- Clamps a glass-sealed electrical feedthrough in the side port of a vacuum pump, against an O-ring and a bare ledge that earths the pump.
- Depths count from the port's face. The port is tapped M16 × 1.5 to 16.25.
- The feedthrough's body is 14.2 mm across, with its outer face at 14. Solder cups stand 2.5 mm out of it, within a 7 mm circle.
- A 7.5 mm cable is already soldered to the cups, and must not be twisted.
- A cable gland later fills the thread down to 8.
- Tightened to 2 Nm, with thread lock.
- Air side, at room conditions. 1,500 a year.

Since the cable is already on, both the ring and its key have to pass over it. A 10 mm hexagon through the whole ring clears the 7.5 mm cable and takes a hollow key. Turning the ring leaves the feedthrough and its wires still.

The hexagon measures 11.5 mm over its corners. That leaves 1.3 mm to the thread's root, and the ring still bears on the edge of the 14.2 mm body, outside the cups. At 2 Nm it presses with 2 / (0.2 × 0.016) = 625 N.

The ring is 5.5 mm long in the 6 mm between feedthrough and gland, so the gland never pushes on it. It is turned from stainless 304, threaded and broached, then tumbled so that no burr cuts the cable. Both ends have 0.5 mm chamfers to start the thread.

The part in CadQuery (millimetres):

```python
"""Feedthrough ring. Passes over the cable, as does the hollow key that turns it."""

import math

import cadquery as cq

LEAD_IN = 0.5
GLAND_THREAD = (16, 1.5)
RING_L, RING_KEY = 5.5, 10


def hexagon(across_flats, z0, z1):
    across_corners = across_flats / math.cos(math.pi / 6)
    return cq.Workplane("XY", origin=(0, 0, z0)).polygon(6, across_corners).extrude(z1 - z0)


ring = (
    cq.Workplane("XY")
    .circle(GLAND_THREAD[0] / 2)
    .extrude(RING_L)
    .edges("%CIRCLE")
    .chamfer(LEAD_IN)
    .cut(hexagon(RING_KEY, 0, RING_L))
)

result = ring
```
